With wet hands, a user turns a pool vacuum on and off by this part, a quarter turn with a clear click at both ends, and its position must be readable from the poolside. It turns on a fixed round cover; measured from the back of that cover's flange, which is 2.5 mm thick, there is a dome 64.6 mm across and 19 mm high, a 9 mm journal from 20.8 to 23.8 mm, pairs of ribs, 6 mm apart, at 33.6 mm radius up to 9 mm at every 90 degrees, and, midway between two of those pairs, a 4 mm wide stop dog from 15.3 to 21 mm radius, 22 mm high. The knob also sweeps over the cover's four screw heads, which stand at 41.5 mm radius and reach 4.9 mm. An 8 x 3 mm magnet must ride at 19 mm radius, a 25.8 mm snap-in button hides the central screw, and a twist of 3 N m against the stop must do no harm, in sun and chlorine, on 30,000 units a year.

A plain disc would slip in wet fingers and hide its position. I give the knob a 36 mm waist between two wide wings, with a pointer that reaches 45 mm from the centre. It is a 2.6 mm thick shell over the dome, moulded in ASA for the sun.

Two leaf fingers, 1.5 mm thick and 8 mm wide, hang inside the wings. They ride 0.7 mm outward over the ribs on 30 degree ramps. Each presses with about 6.5 N, so the click takes 2 × 6.5 × tan 30° × 0.0335 = 0.25 N m before friction.

Two ribs, 3 mm thick, meet the dog at the ends of the turn. At 3 N m the force is 3,000/18.2 = 165 N.

The hub's bore is 9.2 mm. Round it lies a recess for the button, with two slots for its hooks. The magnet's pocket opens toward the cover and is 0.5 mm deeper than the magnet, which leaves room for potting against the water. Fingers, ribs and pocket all face the cover, so one core forms them.

The part in CadQuery (millimetres):

```python
"""Switch knob."""

from math import cos, radians, sin, tan
import cadquery as cq

DRAFT = 1.5
LONG_DRAFT = 0.6
GAP = 0.3  # running and fitting play between mouldings
DOME_R = 32.3
CATCH_R = 33.6
CATCH_TOP = 9
FINGER_R, FINGER_T, FINGER_W, FINGER_LAND, FINGER_RAMP = 32.9, 1.5, 8, 5, 30  # the knob's detents, 0.25 N m
KNOB_R, KNOB_FOOT, KNOB_RIM, KNOB_FACE_R, KNOB_FACE, KNOB_CROWN = 41.7, 6, 19.5, 33, 24, 26.3
KNOB_WAIST, KNOB_SPAN, KNOB_T, KNOB_TURN = 18, 39, 2.6, 90
POINTER_R, POINTER_ROOT, POINTER_TIP = 45, 7, 2.8
KNOB_SEAT = 20.8
KNOB_FLOOR = 22.6
KNOB_JOURNAL_D = 9
DOG_R = (15.3, 21)
DOG_W = 4
STOP_T = 3
STOP_FOOT = 19.6
MAGNET_R, MAGNET_D, MAGNET_T, MAGNET_BOSS_D, MAGNET_BOSS_Z, POTTING = 19, 8, 3, 12, 19.9, 0.5
BUTTON_R = 12.9
HOOK_W, HOOK_T, BARB = 4, 1, 0.6


def slope(angle):
    return tan(radians(angle))


def polar(r, angle):
    return (r * cos(radians(angle)), r * sin(radians(angle)))


def both_sides(half):
    """Corners on the right, followed by their mirror images."""
    return half + [(-x, y) for x, y in half[::-1]]


def turned(profile):
    """A round body about Z from its (radius, height) profile."""
    return cq.Workplane("XZ").polyline(profile).close().revolve(360, (0, 0, 0), (0, 1, 0))


def peg(d, start, end, draft=0.0):
    """A round along Z of diameter d at start, which narrows toward end."""
    profile = [(0, start), (d / 2, start), (d / 2 - abs(end - start) * slope(draft), end), (0, end)]
    return turned(profile if end > start else profile[::-1])


def block(length, width, start, end, draft=0.0):
    """A bar along Z of that size at start, which narrows toward end."""
    shrink = 2 * abs(end - start) * slope(draft)
    return (
        cq.Workplane("XY", origin=(0, 0, start))
        .rect(length, width)
        .workplane(offset=end - start)
        .rect(length - shrink, width - shrink)
        .loft(ruled=True)
    )


def waisted(body, inset):
    """The body cut to the knob's waisted outline, which is drafted from its foot."""
    y, x = polar(KNOB_R, KNOB_SPAN)
    radius = (y * y + (x - KNOB_WAIST) ** 2) / (2 * (x - KNOB_WAIST))
    foot_r = radius + inset - (KNOB_RIM + 1) * slope(DRAFT)
    side = peg(2 * foot_r, -1, KNOB_CROWN + 2, -DRAFT).translate((KNOB_WAIST + radius, 0, 0))
    return body.cut(side).cut(side.rotate((0, 0, 0), (0, 0, 1), 180))


def finger():
    """A leaf that hangs from the knob's face; its ramps ride over the cover's ribs."""
    ramp = (FINGER_W - FINGER_LAND) / 2 * slope(FINGER_RAMP)
    section = both_sides([(FINGER_LAND / 2, FINGER_R), (FINGER_W / 2, FINGER_R + ramp), (FINGER_W / 2, FINGER_R + FINGER_T - 0.15)])
    height = KNOB_FACE - KNOB_T - KNOB_FOOT
    tip = cq.Wire.makePolygon([cq.Vector(x, y, KNOB_FOOT + 0.5) for x, y in section], close=True)
    root = tip.offset2D(height * slope(LONG_DRAFT), "intersection")[0].translate(cq.Vector(0, 0, height))
    return cq.Workplane(obj=cq.Solid.makeLoft([tip, root], True))


recess = BUTTON_R + 0.2
corners = [(0, KNOB_FOOT), (KNOB_R, KNOB_FOOT), (KNOB_R - 0.4, KNOB_RIM), (KNOB_FACE_R, KNOB_FACE), (recess, KNOB_CROWN), (0, KNOB_CROWN)]
profile = (
    cq.Sketch()
    .polygon(corners + corners[:1])
    .vertices(">>X[-3]")
    .fillet(1)
    .reset()
    .vertices(">>X[-2]")
    .fillet(0.6)
    .reset()
)
part = waisted(cq.Workplane("XZ").placeSketch(profile).revolve(360, (0, 0, 0), (0, 1, 0)), 0)

corners = both_sides([(POINTER_ROOT, KNOB_R - 3), (POINTER_TIP, POINTER_R)])
pointer = cq.Sketch().polygon(corners + corners[:1]).vertices(">Y").fillet(1.5).reset()
part = part.union(
    cq.Workplane("XY", origin=(0, 0, KNOB_FOOT))
    .placeSketch(pointer)
    .extrude(KNOB_RIM - KNOB_FOOT + 0.5, taper=DRAFT)
)

hollow = turned([
    (recess + 1.6, 0),
    (KNOB_R - KNOB_T + 0.15, 0),
    (KNOB_R - KNOB_T - 0.4, KNOB_RIM - 1.2),
    (KNOB_FACE_R - 0.5, KNOB_FACE - KNOB_T),
    (recess + 1.6, KNOB_CROWN - KNOB_T - 0.2),
])
hollow = waisted(hollow, KNOB_T).union(
    cq.Workplane("XY", origin=(0, 0, KNOB_FOOT))
    .polyline(both_sides([(POINTER_ROOT - 2.6, KNOB_R - 4), (POINTER_TIP - 1.5, POINTER_R - KNOB_T)]))
    .close()
    .extrude(KNOB_RIM - KNOB_FOOT - KNOB_T, taper=DRAFT)
)
hollow = hollow.cut(peg(MAGNET_BOSS_D, KNOB_CROWN, MAGNET_BOSS_Z, DRAFT).translate((0, MAGNET_R, 0)))
part = part.cut(hollow)

boss_d = MAGNET_BOSS_D - 2 * (KNOB_CROWN - KNOB_SEAT) * slope(DRAFT)
part = part.cut(
    peg(2 * DOME_R + 1.6, 0, KNOB_SEAT, DRAFT)
    .union(peg(2 * (CATCH_R + 3 * GAP), 0, CATCH_TOP + 2 * GAP, DRAFT))
    .cut(peg(boss_d, KNOB_SEAT, MAGNET_BOSS_Z, DRAFT).translate((0, MAGNET_R, 0)))
)
part = part.cut(peg(2 * recess, KNOB_FLOOR, KNOB_CROWN + 1, -DRAFT))

# detent fingers, stop ribs, bore, slots for the button's hooks and the magnet's pocket
for angle in (0, 180):
    part = part.union(finger().rotate((0, 0, 0), (0, 0, 1), angle))

stop = (
    block(DOG_R[1] - DOG_R[0] + 2, STOP_T, KNOB_FACE, STOP_FOOT, LONG_DRAFT)
    .translate((sum(DOG_R) / 2 - 0.7, (DOG_W + STOP_T) / 2 + 0.02, 0))
    .rotate((0, 0, 0), (0, 0, 1), KNOB_TURN / 2 - 90)  # under the knob's lower wing at either end of its turn
)
part = part.union(stop).union(stop.mirror("YZ"))

part = part.cut(peg(KNOB_JOURNAL_D + 0.2, KNOB_SEAT, KNOB_FLOOR))
slots = (
    cq.Workplane("XY", origin=(0, 0, KNOB_SEAT))
    .circle(recess - 0.1)
    .circle(recess - HOOK_T - BARB - 0.4)
    .extrude(KNOB_FLOOR - KNOB_SEAT)
    .intersect(block(2 * KNOB_R, HOOK_W + 2 * GAP, KNOB_SEAT, KNOB_FLOOR))
)
part = part.cut(slots)
part = part.cut(peg(MAGNET_D + 0.2, MAGNET_BOSS_Z, MAGNET_BOSS_Z + POTTING + MAGNET_T).translate((0, MAGNET_R, 0)))

result = part
```
